We need a bracket that holds a small rotary air actuator over a coupling. Take the actuator's mounting face as z = 0 and its shaft as the axis.

The actuator has a 59 mm round body, a 19.96 mm pilot 6 mm long, four M3 threads 8.5 mm deep on a 53 mm circle at 45 degrees, and a 3 mm dowel hole 26.5 mm to the right of the axis. On its shaft is a 19 mm hub that must pass down through the bracket. The coupling's disc, 22 mm across, starts at z = -15.5. Behind stands an upright, its face 30.5 mm from the axis, with M4 clearance holes at ±8 mm and 3 mm dowel holes at ±15 mm, all at z = -6.

Torque reaches 2 N m and reverses every cycle. The actuator's end stops set the head's angle, so it may not creep round. The bracket slides in from the front with the actuator already on. 20 pieces a year.

Reversing torque and an angle that must not creep call for a dowel under the actuator. One pressed dowel clocks it, so its screws only clamp. Two more locate the shelf on the upright, but they lie square to the shaft and can't take its torque. That tries to rock the shelf off the upright's face, and the two M4 screws hold the joint shut: 16 mm apart, they feel 2 / 0.016 = 125 N, a small part of an M4's clamping force.

The plate is 12 mm thick. That centres the upright's holes in its edge and leaves 3.5 mm over the coupling disc. It is 61 mm across, just covering the 59 mm body, with 6.5 mm corners taken off. The 20 mm bore locates the pilot and lets the 19 mm hub through with 0.5 mm all round. The actuator's M3 screws come from below, their heads sunk 3.5 mm. The rear M4 threads are 10 mm deep. Four spare M3 holes sit in the sides.

It is milled from 6061-T6 and anodised, with the top face, the bore and the rear edge in one set-up so the shaft stands true to the upright.

The model, in OpenSCAD:

```openscad
/* Upper shelf. Its underside is z = 0, so the actuator's mounting face, the brief's z = 0, lies at z = 12 here; the upright stands toward +y. */

$fn = 96;
eps = 0.01;

PLATE_Y = 69.5; // from the shaft's axis back to the plate that carries the upright's slide
PITCH = [[3, 0.5], [4, 0.7]]; // coarse
CLEAR = 3.4; // M3
HEAD_BORE = [6.2, 3.5]; // counterbore for an ISO 4762 M3 head: diameter, depth
DRILL_POINT = 140;
LEAD_IN = 0.5;
DOWEL_PRESS = 2.98;
DOWEL_REAM = 6.5;
DOWEL_DRILL = 8;
REAM_STOCK = 0.2;
SEAT_DEPTH = 1.5;
GUIDE_H = 24;
BLOCK_H = GUIDE_H - SEAT_DEPTH;
ADAPTER_T = 8.5;
UPRIGHT_T = 8;
UPRIGHT_Y = PLATE_Y - BLOCK_H - ADAPTER_T - UPRIGHT_T; // front face
UPPER_T = 12;
UPPER_CORNER = 6.5;
UPPER_W = 2 * UPRIGHT_Y;
UPPER_SCREW_X = 8;
UPPER_DOWEL_X = 15;
SIDE_HOLE_Y = 15; // M3, left empty
SIDE_THREAD = 4.5;
SIDE_DRILL = 6;
SHELF_THREAD = 10;
SHELF_DRILL = 12.5;
VANE_PILOT_D = 20;
VANE_SCREW_R = 26.5;
VANE_DOWEL = [VANE_SCREW_R, 0]; // clocks the body, and with it both end stops

function point_length(d) = d / 2 / tan(DRILL_POINT / 2);

// Holes start at z = 0 and go down along -z.

// A drilled hole with its point.
module blind_hole(d, depth) {
    rotate_extrude()
        polygon([
            [0, -depth - point_length(d)],
            [d / 2, -depth],
            [d / 2, eps],
            [0, eps]
        ]);
}

module bore(d, depth) {
    translate([0, 0, -depth])
        cylinder(d = d, h = depth + eps);
}

module tapped_hole(size, thread, drilled) {
    blind_hole(size - lookup(size, PITCH), drilled);
    bore(size, thread);
}

module dowel_hole(d = DOWEL_PRESS, reamed = DOWEL_REAM, drilled = DOWEL_DRILL) {
    blind_hole(round(d) - REAM_STOCK, drilled);
    bore(d, reamed);
}

module screw_hole(through) {
    bore(CLEAR, through + eps);
    bore(HEAD_BORE[0], HEAD_BORE[1]);
}

// A 90 degree countersink or lead-in, d across at the face.
module sink(d, depth) {
    translate([0, 0, -depth])
        cylinder(r1 = d / 2 - depth, r2 = d / 2 + eps, h = depth + eps);
}

module octagon(width, corner) {
    a = width / 2;
    b = width / 2 - corner;
    polygon([[-b, -a], [b, -a], [a, -b], [a, b], [b, a], [-b, a], [-a, b], [-a, -b]]);
}

difference() {
    linear_extrude(UPPER_T)
        octagon(UPPER_W, UPPER_CORNER);

    // the actuator's pilot
    translate([0, 0, UPPER_T]) {
        bore(VANE_PILOT_D, UPPER_T + eps);
        sink(VANE_PILOT_D + 2 * LEAD_IN, LEAD_IN);
        translate(VANE_DOWEL)
            dowel_hole();
    }

    // the actuator's screws, from below
    for (angle = [45 : 90 : 315])
        rotate([0, 0, angle])
            translate([VANE_SCREW_R, 0, 0])
                rotate([180, 0, 0])
                    screw_hole(UPPER_T);

    // the upright's screws and dowels
    for (s = [-1, 1]) {
        translate([s * UPPER_SCREW_X, UPRIGHT_Y, UPPER_T / 2])
            rotate([-90, 0, 0])
                tapped_hole(4, SHELF_THREAD, SHELF_DRILL);
        translate([s * UPPER_DOWEL_X, UPRIGHT_Y, UPPER_T / 2])
            rotate([-90, 0, 0])
                dowel_hole();
    }

    // side holes
    for (s = [-1, 1], y = [-SIDE_HOLE_Y, SIDE_HOLE_Y])
        translate([s * UPPER_W / 2, y, UPPER_T / 2])
            rotate([0, s * 90, 0])
                tapped_hole(3, SIDE_THREAD, SIDE_DRILL);
}
```
